This panel closes the back of a laboratory instrument, and carries its sockets and main circuit board. 300 a year. Positions are (across, height), from the middle and the bench, with plus to the left seen from behind.

- Fits between side plates 242 apart, from about height 36 to 318.
- Posts, 12 square, from height 44 up, at ±115: M3 threads at heights 125 and 300 for the panel; M4 threads at 60.5 and 190 for a flat cover that lies over it. The cover has a window for the sockets, 208 × 86 at (0, 91).
- The base's rear wall reaches up to height 40, and stands 19.5 in front of the panel's outer face.
- Mains inlet, snap-in, 28.4 × 62.4 at (-82.5, 87).
- Snap-in sockets: 27.4 × 22.4 at (-24.5, 107), 8.4 × 22.4 at (15.5, 107).
- Terminal strip at (53, 91), pins in a 5 × 54 area, M3 screws 66.5 apart vertically.
- 25-pole D-sub, upright, at (87.5, 91), screws 47 apart.
- Spare opening, 7 × 54 at (69.5, 91).
- Board, 190 × 130, centred at (0, 225), on ten M3 points: (±87, ±57), (±28, ±57) and (±87, 0) from its centre.
- M4 earth stud at (-55, 146).
- Plugs are pushed and pulled by hand.

Most of the work in this part is its openings, so it is a laser-cut sheet: 5052-H32, bent once, tapped, countersunk and painted. At 300 a year a punching tool isn't needed, and a changed socket costs only a new cutting file.

I choose 3 mm. It stands up to plugging, gives the terminal strip's M3 screws six threads in the sheet itself, and hides a countersunk head. That last point matters at the four panel screws, because the cover has to lie flat over them. The cover's own M4 screws pass through 4.5 holes into the same posts.

The lower edge turns forward by 18.5 and stiffens the sheet under the row of sockets. The width is 241.2, which leaves 0.4 at each side plate.

The board stands on ten pressed standoffs in 4.2 holes, so no screw heads stand between the panel and the cover. The D-sub's cut-out is 44.3 × 13, and its screw holes run into it. The earth stud's seat on the inner face is masked from the paint, so that the earth lead's terminal lies on bare metal.

The model, in CadQuery:

```python
"""Rear panel. x runs across from the middle, z up from the bench, and y rearward from the instrument's front edge."""

from math import radians, tan
import cadquery as cq

WIDTH = 248
SIDE_T = 3
INSIDE = WIDTH / 2 - SIDE_T
SEAM = 0.4
PANEL_HALF = INSIDE - SEAM
POST = 12
COVER_T = 1.5
COVER_Y = 416
COVER_SCREW_X, COVER_SCREW_Z = INSIDE - POST / 2, (60.5, 190)
PLINTH_Y = (36, 395)
REAR_T, REAR_Z = 3, (36, 318)
REAR_Y = COVER_Y - COVER_T
SERIAL_AT, SERIAL_SCREWS = (87.5, 91), 47
SERIAL_CUT = (44.3, 13)
BLANK_AT = (69.5, 91)
BLANK_CUT = (7, 54)
STRIP_AT, STRIP_PITCH, STRIP_CUT = (53, 91), 9.5, (5, 54)
STRIP_SCREWS = 7 * STRIP_PITCH
ACCESSORY_AT = (15.5, 107)
VALVE_AT = (-24.5, 107)
ACCESSORY_CUT = (8.4, 22.4)
VALVE_CUT = (27.4, 22.4)
INLET_AT, INLET_CUT = (-82.5, 87), (28.4, 62.4)
MAIN_Z = 225
MAIN_HOLES = [(x, y) for x in (-87, -28, 28, 87) for y in (-57, 57)] + [(-87, 0), (87, 0)]
REAR_EARTH_AT = (-55, 146)
CLEAR = {3: 3.4, 4: 4.5, 5: 5.5}
STANDOFF_D = 4.2
COUNTERSINK = 6.72


def pair(x, *rest):
    return [(-x, *rest), (x, *rest)]


REAR_SCREW_Z = (125, 300)
REAR_TAPS = [(STRIP_AT[0], STRIP_AT[1] + k * STRIP_SCREWS / 2) for k in (-1, 1)]


def rear_plane(at=(0, 0)):
    """The panel's rear face, seen from the front, with its origin at that (x, z)."""
    return cq.Workplane("XZ", origin=(at[0], REAR_Y, at[1]))


def d_shape(at, length, width, radius=2.1):
    """The opening for a D-sub shell, so long over its corners."""
    long = (length + 2 * radius * (1 / tan(radians(40)) - 1)) / 2
    short = long - width / tan(radians(80))
    return (
        rear_plane(at)
        .polyline([(-width / 2, -long), (width / 2, -short), (width / 2, short), (-width / 2, long)])
        .close()
        .extrude(REAR_T)
        .edges("|Y")
        .fillet(radius)
    )


# Bent sheet, inner radius one thickness
panel = (
    cq.Workplane("YZ")
    .moveTo(PLINTH_Y[1] + 1, REAR_Z[0])
    .lineTo(REAR_Y - 2 * REAR_T, REAR_Z[0])
    .tangentArcPoint((REAR_Y, REAR_Z[0] + 2 * REAR_T), relative=False)
    .lineTo(REAR_Y, REAR_Z[1])
    .lineTo(REAR_Y - REAR_T, REAR_Z[1])
    .lineTo(REAR_Y - REAR_T, REAR_Z[0] + 2 * REAR_T)
    .tangentArcPoint((REAR_Y - 2 * REAR_T, REAR_Z[0] + REAR_T), relative=False)
    .lineTo(PLINTH_Y[1] + 1, REAR_Z[0] + REAR_T)
    .close()
    .extrude(PANEL_HALF, both=True)
)

for at, size in (
    (BLANK_AT, BLANK_CUT),
    (STRIP_AT, STRIP_CUT),
    (ACCESSORY_AT, ACCESSORY_CUT),
    (VALVE_AT, VALVE_CUT),
    (INLET_AT, INLET_CUT),
):
    panel = panel.cut(rear_plane(at).rect(*size).extrude(REAR_T).edges("|Y").fillet(0.5))

panel = panel.cut(d_shape(SERIAL_AT, *SERIAL_CUT))
panel = panel.cut(rear_plane(SERIAL_AT).slot2D(SERIAL_SCREWS + 3.2, 3.2, 90).extrude(REAR_T))

for points, diameter in (
    (REAR_TAPS, 3),
    ([(x, MAIN_Z + y) for x, y in MAIN_HOLES], STANDOFF_D),
    ([REAR_EARTH_AT], 4),
    ([p for z in COVER_SCREW_Z for p in pair(COVER_SCREW_X, z)], CLEAR[4]),
):
    panel = panel.cut(rear_plane().pushPoints(points).circle(diameter / 2).extrude(REAR_T))

# M3 countersunk screws, from the rear
panel = (
    panel.copyWorkplane(cq.Workplane("ZX", origin=(0, REAR_Y, 0)))
    .pushPoints([(z, x) for h in REAR_SCREW_Z for x, z in pair(COVER_SCREW_X, h)])
    .cskHole(CLEAR[3], COUNTERSINK, 90)
)

result = panel
```
